- Stores at least eight hand clamps under the end of a welding table, each up to 2 kg, with bars up to 10 mm thick and heads up to 50 mm wide.
- Fixed to the inner faces of two steel legs. Each has one hole for an M8 screw; the holes are level and 634 mm apart.
- Each leg's flat face runs from 20 mm inboard of its hole to 19 mm outboard.
- Measured from the hole line: a shelf lies 94 mm below. A cabinet stands 111 mm inward from the legs' faces. Midway between the legs, the edge of an upright partition stands 46 mm inward from them. A cutting tray folds down outside, to 18 mm from the same faces.
- Clamps are lifted in and out by a gloved hand, from above.
- Welding shop: dust, spatter and knocks.
- 300 a year.

One folded angle of 3.04 mm S235 spans both legs. It is laser cut, bent once and powder coated, so it needs no welding and no tooling.

Nine open notches, 12 mm wide and 14 mm deep, take the 10 mm bars. Their 60 mm pitch keeps 50 mm heads apart. The web is cut down to 40 mm between the legs, so clamps go in from above, and rises to 70 mm at each end to reach the M8 holes.

A 22 mm flange along the bottom stiffens the strip. Below a notch only 26 mm of web is left. Nine clamps of 2 kg weigh 177 N, and over 634 mm they bend it with 14 N m. The remaining angle has a section modulus of about 500 mm³, so the stress is 28 MPa. The flange points inward and ends 74 mm short of the cabinet.

The middle notch faces the partition's edge, 31 mm from the web's outer face, so it takes only clamps with short arms. The other eight are just enough in number. Those in front of the cabinet have 96 mm for their arms.

With the web flat on the legs, the folded cutting tray would leave only 18 mm outside it. Clamps reach through the notches and usually stand out further: a 10 mm bar is often 20 mm deep or more. The rack couldn't stay filled while the tray is down, and would miss the need to store eight clamps. A steel spacer sleeve, 15 mm long and 20 mm across, therefore sits on each screw between leg and rack, and the screws are M8 x 30. That leaves 33 mm outside the web, and the flange still ends 9 mm short of the partition.

Bars that hang more than 260 mm below the notches lean on the cart's bottom rail, which stands 6 mm inward from the legs' faces. There the folded tray leaves only 23 mm. Clamps that stand out more than 30 mm, or more than 20 mm at the rail, must still come off before the tray is folded, and a label beside the rack says so.

CAD program (build123d, mm):

```python
"""Clamp rack. x runs inward from the web's outer face, which spacers hold 15 off the legs' inner faces, y along the rack from its middle, and z up from the workshop floor: the hole line is at z = 514."""

from build123d import *

X, Y, Z = Vector(1, 0, 0), Vector(0, 1, 0), Vector(0, 0, 1)
SIDES = (-1, 1)
CUT = Mode.SUBTRACT
CLEAR = {2.5: 2.9, 3: 3.4, 4: 4.5, 5: 5.5, 6: 6.6, 8: 9}
FRAME_T = 3.04
FRAME_Y = 343
END_HALF = FRAME_Y - 9
SIDE_SCREW = 26
SIDE_Y = FRAME_Y - SIDE_SCREW
SHELF_SCREWS = (46, 191)
LOWER_SHELF_Z = 323
LOWER_SCREWS_Z = [LOWER_SHELF_Z + h for h in SHELF_SCREWS]
RACK_H, RACK_Z = 70, 458


def outline(points, plane=Plane.XY):
    """A closed sketch through points (u, v), or (u, v, radius) where the corner is round."""
    with BuildSketch(plane) as sketch:
        Polygon(*[p[:2] for p in points], align=None)
        for u, v, radius in [p for p in points if len(p) == 3]:
            fillet(sketch.vertices().sort_by_distance((u, v, 0))[0], radius)
    return sketch.sketch


ACROSS = {"x": (Plane.YZ, X), "y": (Plane.XZ, Y), "z": (Plane.XY, Z)}


def prism(points, axis, start, end, mode=Mode.ADD):
    """Extrudes an outline along an axis; its points are in the two other coordinates."""
    plane, way = ACROSS[axis]
    extrude(outline(points, Plane(way * start, plane.x_dir, plane.z_dir)), end - start, dir=way, mode=mode)


def folded(line, t):
    """The section of a sheet that lies to the left of a line with square corners; the inner bend radius is t."""
    spots = [Vector(*p) for p in line]
    lefts = [Z.cross(b - a).normalized() for a, b in zip(spots, spots[1:])]
    near, far = [line[0]], [tuple(spots[0] + lefts[0] * t)[:2]]
    for spot, before, after in zip(spots[1:], lefts, lefts[1:]):
        outside = before.cross(after).Z > 0
        near.append((spot.X, spot.Y, 2 * t if outside else t))
        far.append((*tuple(spot + (before + after) * t)[:2], t if outside else 2 * t))
    return near + [line[-1], tuple(spots[-1] + lefts[-1] * t)[:2]] + far[::-1]


def pierce(spots, size, axis, start, end, square=False):
    """Cuts holes along an axis: round ones of a diameter, or slots or rectangles of a size (u, v) in the two other coordinates."""
    plane, way = ACROSS[axis]
    with BuildSketch(Plane(way * start, plane.x_dir, plane.z_dir)) as holes:
        with Locations(*spots):
            if square:
                Rectangle(*size)
            elif isinstance(size, tuple):
                SlotOverall(max(size), min(size), rotation=90 * (size[1] > size[0]))
            else:
                Circle(size / 2)
    extrude(holes.sketch, end - start, dir=way, mode=CUT)


with BuildPart() as rack:
    prism(folded([(0, RACK_Z + RACK_H), (0, RACK_Z), (22, RACK_Z)], FRAME_T), "y", -END_HALF, END_HALF)
    pierce([(s * SIDE_Y, LOWER_SCREWS_Z[1]) for s in SIDES], CLEAR[8], "x", 0, FRAME_T)
    pierce([(0, RACK_Z + RACK_H)], (580, 60), "x", 0, FRAME_T, square=True)
    pierce([(60 * k, RACK_Z + RACK_H - 30) for k in range(-4, 5)], (12, 28), "x", 0, FRAME_T)

result = rack.part
```
